Eight steel plates split the arc in each pole of a switch. A side wall at each end of the plates must hold them as a stack that can be dropped into its chamber.

Seen from the side, x runs from a low rib toward the gas outlet, and y up from a ledge:
- The rib's face is at x = 0, up to y = 18.5. The ledge starts at x = 9.5. The end wall is at x = 20.1.
- A baffle hangs down at x = 12 to 15, its underside at y = 51.7.
- Plates are 1.5 mm thick, centred at y = 20.25 and every 4 mm above. Each has a tab 8 mm wide, centred at x = 9, standing out 1.5 mm.
- There is 1.8 mm between the plates' sides and the chamber wall.
- It must insulate and not sustain a flame.
- 160,000 a year.

With 1.8 mm beside the plates, the cheek is a flat wall 1.5 mm thick, and the tabs end flush with its outer face. It is 20 mm wide, so rib and end wall locate it, and 51.5 mm tall, which leaves 0.2 mm under the baffle.

Eight slots take the tabs. They are 7.92 mm long for an 8 mm tab, a light press that holds the stack together until the chamber walls shut it in. Between slots 2.5 mm of material remains.

The rib supports only the lower part, so an ear rises 4 mm higher behind the baffle, from x = 15.2. It stops the top leaning back toward the contacts.

Flame-retardant glass-filled polyamide insulates and stays stiff at this thickness. Injection moulding forms all eight slots at once with blades in the core.

The model, in CadQuery:

```python
"""Chute cheek. Drawn as seen from the side: x toward the gas outlet, y up. Its ear stands behind the baffle.

The origin is the switch's own: the rib's face is at x = 47, the ledge at y = -69.5.
"""

import cadquery as cq

PLAY = 0.2
SEAM = -50
BAFFLE_Y = (59, 62)
PAD_T = 8
PAD_Z = -77
KEY_Z = PAD_Z + PAD_T - 0.5
SPLITTERS, SPLITTER_T, SPLITTER_PITCH, SPLITTER_Z = 8, 1.5, 4, -50
TAB_Y = (52, 60)
CHEEK_T, CHEEK_Y, CHEEK_TOP = 1.5, (47, 67), -18


def span(x0, x1, y0, y1, r):
    """A plate of the cheek's thickness with rounded corners."""
    return (
        cq.Workplane("XY")
        .box(x1 - x0, y1 - y0, CHEEK_T, centered=False)
        .edges("|Z")
        .fillet(r)
        .translate((x0, y0, 0))
    )


cheek = (
    span(*CHEEK_Y, KEY_Z, CHEEK_TOP, 1)
    .union(span(BAFFLE_Y[1] + PLAY, CHEEK_Y[1], SEAM, CHEEK_TOP + 4, 2))
)

slots = (
    cq.Workplane("XY")
    .pushPoints([(sum(TAB_Y) / 2, SPLITTER_Z + SPLITTER_T / 2 + k * SPLITTER_PITCH) for k in range(SPLITTERS)])
    .rect(TAB_Y[1] - TAB_Y[0] - 0.08, SPLITTER_T)
    .extrude(CHEEK_T)
)

result = cheek.cut(slots)
```
